- A robot sets a round workpiece down on its end face here, lets go and grips it again from another side. This part holds the plastic pad under the workpiece.
- It sits on a bar 40 mm wide. Origin: on the bar's top, midway across it and midway between its two threads; y runs along the bar.
- The bar has two M6 threads, at y = ±40.
- The pad is 84 × 68 × 10 mm with its centre at x = −40, so it overhangs the bar. One M8 countersunk screw holds it from above.
- Below the overhang, 40 mm of height is free.
- Load: 75 kg, at worst on the pad's far edge. The workpiece may touch nothing but the pad.
- Wet with coolant all day.
- 200 a year.

This is a short cantilever: the pad's far edge lies 62 mm beyond the bar's. With 736 N there, the moment is 46 N m. A plate 104 mm wide and 10 mm thick sees 26 MPa, far below what 6061-T6 bears, and 10 mm also gives the M8 pad screw a full thread.

Aluminium can stay bare in coolant, so there is no paint for workpieces to chip. The plate is laser-cut, drilled and tapped.

The two M6 screws stand just outside the pad's long sides. Their heads are 6 mm high and the pad 10 mm, so the workpiece passes 4 mm above them and they need no counterbores. The plate ends flush with the bar's outer side and runs 13 mm past the pad on the other.

The part in build123d (millimetres):

```python
"""Nest."""

import math
from collections import namedtuple
from build123d import *

STOCK = 3                                    # left on castings for machining
PITCH = {3: 0.5, 4: 0.7, 5: 0.8, 6: 1, 8: 1.25, 10: 1.5, 12: 1.75, 16: 2, 20: 2.5, 24: 3}
CLEARANCE = {3: 3.4, 4: 4.5, 5: 5.5, 6: 6.6, 8: 9, 10: 11, 12: 13.5, 16: 17.5, 20: 22}
COUNTERBORE = {6: 11, 8: 15, 10: 18, 12: 20, 16: 26, 20: 40}
LEAD = 0.8                                   # lead-in at the mouth of a seat
CENTRE = [(0, 0)]
Holes = namedtuple("Holes", "plane spots d depth tap thread sink sink_d ream countersink", defaults=(0, 0, 0, 0, False, 0))
Seat = namedtuple("Seat", "plane d depth core start fit island lead", defaults=(0, 0, True, 0, 0))          # lead: the chamfer on its island
Flat = namedtuple("Flat", "plane width height depth", defaults=(0,))
Groove = namedtuple("Groove", "plane clip")                  # its plane is the face that the circlip holds
Plate = namedtuple("Plate", "corners thickness")


def facing(way, x=0.0, y=0.0, z=0.0):
    """The plane through a point that looks along an axis. Its x is X, or Y if it looks along X."""
    normal = [0, 0, 0]
    normal["XYZ".index(way[1])] = 1 if way[0] == "+" else -1
    return Plane((x, y, z), (0, 1, 0) if way[1] == "X" else (1, 0, 0), normal)


def grid(xs, ys):
    return [(x, y) for x in xs for y in ys]


def both(size):
    return -size, size


def oblong(x0, x1, y0, y1, r=0):
    return [(x0, y0, r), (x1, y0, r), (x1, y1, r), (x0, y1, r)]


def tapped(plane, spots, m, thread, through=False):
    drill = round(m - PITCH[m] + (0.05 if m == 8 else -0.05 if m == 12 else 0), 2)
    return Holes(plane, spots, drill, thread if through else thread + 3 * PITCH[m], m, thread)


def clear(plane, spots, m, depth, sink=0):
    return Holes(plane, spots, CLEARANCE[m], depth, sink=sink, sink_d=COUNTERBORE[m] if sink else 0)


def rounded(corners):
    """Runs (start, middle, end) at the corners (x, y, radius) of an outline; middle is None where it is sharp."""
    runs = []
    for before, here, after in zip([corners[-1], *corners], corners, [*corners[1:], corners[0]]):
        at, r = Vector(*here[:2]), here[2] if len(here) > 2 else 0
        if not r:
            runs.append((at, None, at))
            continue
        a, b = (Vector(*before[:2]) - at).normalized(), (Vector(*after[:2]) - at).normalized()
        half = math.acos(a.dot(b)) / 2
        reach = r / math.tan(half)
        runs.append((at + a * reach, at + (a + b).normalized() * (r / math.sin(half) - r), at + b * reach))
    return runs


def sketch(runs, plane=Plane.XY):
    edges = []
    for (start, middle, end), following in zip(runs, [*runs[1:], runs[0]]):
        if middle is not None:
            edges.append(Edge.make_three_point_arc(start, middle, end))
        if (following[0] - end).length > 1e-6:
            edges.append(Edge.make_line(end, following[0]))
    return plane * Face(Wire(edges))


def pad(runs, plane, z0, z1, edge=0, mode=Mode.ADD):
    """Extrudes an outline from z0 to z1 of a plane; edge rounds both rims, or (near, far)."""
    with BuildPart() as feature:
        extrude(sketch(runs, Plane.XY.offset(z0)), z1 - z0, dir=(0, 0, 1))
        for end, r in zip((0, -1), edge if isinstance(edge, tuple) else (edge, edge)):
            if r:
                fillet(feature.edges().group_by(Axis.Z)[end], r)
    add(plane.location * feature.part, mode=mode)


def spin(profile, plane=Plane.XY, mode=Mode.ADD):
    """Revolves corners (radius, z, rounding) about a plane's z."""
    section = Plane(plane.origin, plane.x_dir, -plane.y_dir)
    revolve(sketch(rounded(profile), section), Axis(plane.origin, plane.z_dir), mode=mode)


def cutter(cut):
    """What one hole or seat takes away, about its own axis."""
    if isinstance(cut, Groove):
        return turned(oblong(*sorted((cut.clip.groove / 2, cut.clip.seat - cut.clip.groove / 2)), 0, cut.clip.width))
    r, air = cut.d / 2, 2 * STOCK
    if isinstance(cut, Seat):
        inner, top = cut.island / 2, -cut.start
        mouth = [(r, top - LEAD), (r + LEAD, top), (r + LEAD, top + 0.5), (r, top + 0.5)] if cut.fit else []
        nose = [(inner - cut.lead, top), (inner, top - cut.lead)] if cut.lead else []
        profile = [(inner, -cut.depth), (r, -cut.depth), *mouth, (r, top + air), (inner - cut.lead, top + air), *nose]
    else:
        wide, step = (cut.tap / 2, cut.thread) if cut.tap else (cut.sink_d / 2, cut.sink)
        top = air if cut.sink else 0.5
        mouth = [(r, -step), (wide, -step), (wide, top)] if step else [(r, top)]
        if cut.countersink:
            mouth = [(r, r - cut.countersink / 2), (cut.countersink / 2 + top, top)]
        profile = list(dict.fromkeys([(0, -cut.depth), (r, -cut.depth), *mouth, (0, top)]))
    with BuildPart() as tool:
        spin(profile)
    return tool.part


def machine(cuts):
    """Cuts a piece's faces, seats and holes."""
    for cut in cuts.values():
        if isinstance(cut, Flat):
            outline = oblong(*both(cut.width / 2), *both(cut.height / 2), 10 if cut.depth else 0)
            pad(rounded(outline), cut.plane, -cut.depth, 2 * STOCK, mode=Mode.SUBTRACT)
        else:
            tool = cutter(cut)
            add([cut.plane.location * Pos(*spot) * tool for spot in getattr(cut, "spots", CENTRE)], mode=Mode.SUBTRACT)


def turned(profile, cuts=None):
    with BuildPart() as piece:
        spin(profile)
        machine(cuts or {})
    return piece.part


NEST_SCREWS = both(40)
NEST = Plate(oblong(-95, 20, -52, 52, 4), 10)
PAD_X = -40
NEST_CUTS = {"screws": clear(facing("+Z", z=NEST.thickness), grid([0], NEST_SCREWS), 6, NEST.thickness),
             "pad screw": tapped(facing("+Z", PAD_X, 0, NEST.thickness), CENTRE, 8, NEST.thickness, True)}
size = NEST
cuts = NEST_CUTS

with BuildPart() as piece:
    extrude(sketch(rounded(size.corners)), size.thickness, dir=(0, 0, 1))
    machine(cuts or {})

result = piece.part
```
